Two folding propeller blades turn on pivots held at their lower ends by a yoke. Your piece holds the upper ends, and stops each blade 95° either way from straight.

From the yoke's upper face as datum: the pivots are 8 mm across, stand at x ±35 and end at 9.8 mm. The blade roots are 26 mm wide and round about the pivot. With their washers they fill the first 7 mm, and need 0.3 mm of play above that. A 13 × 2.5 mm O-ring round each pivot must press on the upper washer for friction. Screw heads, 5.5 mm across and 3 mm high, stand at x ±8, y ±14. An M4 × 25 screw passes through each pivot into the yoke's thread, which starts 3 mm below the datum.

Each pivot pulls outward on this piece with 1.2 kN. Outdoors, in spray. Yearly need: 800, eight per drone.

Both pivots pull apart, so one straight tie between them lets the forces cancel. It is milled from 6061: a 6 mm plate, 20 mm wide with 26 mm round ends, its underside at 7.3 mm to give the play. A 1 mm rib along the top carries the screw heads.

Each pivot enters a seat 2.5 mm deep. A groove round it, 1.7 mm deep, holds the O-ring against the washer.

A block under the middle is the stop. It ends at x ±21.1, where the straight side of a blade root meets its corner at 95°. It is 20 mm wide and so passes between the yoke's screw heads, and it hangs 2 mm clear of the yoke. I hollow it with a 34 × 13 mm pocket. The roof over the pocket and the rib still have about 106 mm², or 11 MPa in plain tension.

CAD program (FreeCAD, mm):

```python
"""Propeller bridge. Ties the two pivots; the corners of its block stop the folded blades."""

import math
import FreeCAD as App
import Part
from FreeCAD import Vector

CORD, CORD_ROOM_W, CORD_ROOM_H = 2.5, 3.4, 2  # O-rings, and the room in which they are squeezed by a fifth
PIVOT_R = 35
PIVOT_D = 8
SHIM_T = 0.5
ROOT_T = 6
ROOT_R = 13
BLADE_RANGE = 95
BRIDGE_W, BRIDGE_T, BRIDGE_EDGE, BRIDGE_RIB_W, BRIDGE_RIB_H, BRIDGE_LIFT = 20, 6, 2, 10, 1, 2
PIVOT_SEATS = (3, 2.5)
BLADE_PLAY, DAMPER_R = 0.3, (13 + CORD) / 2  # an O-ring in the bridge presses each blade between its shims
BLADE_GAP = ROOT_T + 2 * SHIM_T + BLADE_PLAY
BRIDGE_TOP = BLADE_GAP + BRIDGE_T + BRIDGE_RIB_H


def sin(degrees):
    return math.sin(math.radians(degrees))


def cos(degrees):
    return math.cos(math.radians(degrees))


def slab(xs, ys, zs):
    (x0, x1), (y0, y1), (z0, z1) = sorted(xs), sorted(ys), sorted(zs)
    return Part.makeBox(x1 - x0, y1 - y0, z1 - z0, Vector(x0, y0, z0))


def both(width):
    return -width / 2, width / 2


def line(a, b):
    return Part.LineSegment(Vector(*a), Vector(*b)).toShape()


def arc(a, b, c):
    return Part.Arc(Vector(*a), Vector(*b), Vector(*c)).toShape()


def prism(edges, height):
    return Part.Face(Part.Wire(edges)).extrude(Vector(0, 0, height))


def slot(centers, width, z, height):
    """A slot along x, from z upward; centers is the distance between the centres of its ends."""
    x, r = centers / 2, width / 2
    return prism([
        line((-x, -r, z), (x, -r, z)),
        arc((x, -r, z), (x + r, 0, z), (x, r, z)),
        line((x, r, z), (-x, r, z)),
        arc((-x, r, z), (-x - r, 0, z), (-x, -r, z)),
    ], height)


def cord_room(r, at):
    """An O-ring's room, from at upward."""
    inner, outer = r - CORD_ROOM_W / 2, r + CORD_ROOM_W / 2
    return Part.makeCylinder(outer, CORD_ROOM_H, at).cut(Part.makeCylinder(inner, CORD_ROOM_H, at))


PIVOT_BORE = 4.2
BLADE_STOP_X = PIVOT_R - (ROOT_R + BRIDGE_W / 2 * sin(BLADE_RANGE - 90)) / cos(BLADE_RANGE - 90)

# Plan: a bar with a round end about each pivot, and fillets where they meet
FILLET_R = 6
side = BRIDGE_W / 2
fillet_y = side + FILLET_R
fillet_dx = math.sqrt((ROOT_R + FILLET_R) ** 2 - fillet_y ** 2)
fillet_x = PIVOT_R - fillet_dx
share = ROOT_R / (ROOT_R + FILLET_R)
end_x, end_y = PIVOT_R - fillet_dx * share, fillet_y * share
half_turn = math.atan2(fillet_dx, fillet_y) / 2
mid_x = fillet_x + FILLET_R * math.sin(half_turn)
mid_y = fillet_y - FILLET_R * math.cos(half_turn)

z = BLADE_GAP
plan = []
for s in (1, -1):
    plan += [
        line((-s * fillet_x, -s * side, z), (s * fillet_x, -s * side, z)),
        arc((s * fillet_x, -s * side, z), (s * mid_x, -s * mid_y, z), (s * end_x, -s * end_y, z)),
        arc((s * end_x, -s * end_y, z), (s * (PIVOT_R + ROOT_R), 0, z), (s * end_x, s * end_y, z)),
        arc((s * end_x, s * end_y, z), (s * mid_x, s * mid_y, z), (s * fillet_x, s * side, z)),
    ]

bridge = prism(plan, BRIDGE_T)
top_edges = [e for e in bridge.Edges if e.CenterOfMass.z > BLADE_GAP + BRIDGE_T - 0.01]
bridge = bridge.makeChamfer(BRIDGE_EDGE, top_edges)

rib = slot(2 * PIVOT_R, BRIDGE_RIB_W, BRIDGE_TOP - BRIDGE_RIB_H, BRIDGE_RIB_H)
block = slab(both(2 * BLADE_STOP_X), both(BRIDGE_W), (BRIDGE_LIFT, BLADE_GAP))
bridge = bridge.fuse(rib).fuse(block).removeSplitter()

bridge = bridge.cut(slot(34 - 13, 13, 0, BLADE_GAP + 1.5))
for x in both(2 * PIVOT_R):
    bridge = bridge.cut(cord_room(DAMPER_R, Vector(x, 0, BLADE_GAP - BLADE_PLAY)))
    bridge = bridge.cut(Part.makeCylinder(PIVOT_D / 2, PIVOT_SEATS[1], Vector(x, 0, BLADE_GAP)))
    bridge = bridge.cut(Part.makeCylinder(PIVOT_BORE / 2, BRIDGE_TOP - BLADE_GAP, Vector(x, 0, BLADE_GAP)))

result = bridge.removeSplitter()
Part.show(result)
```
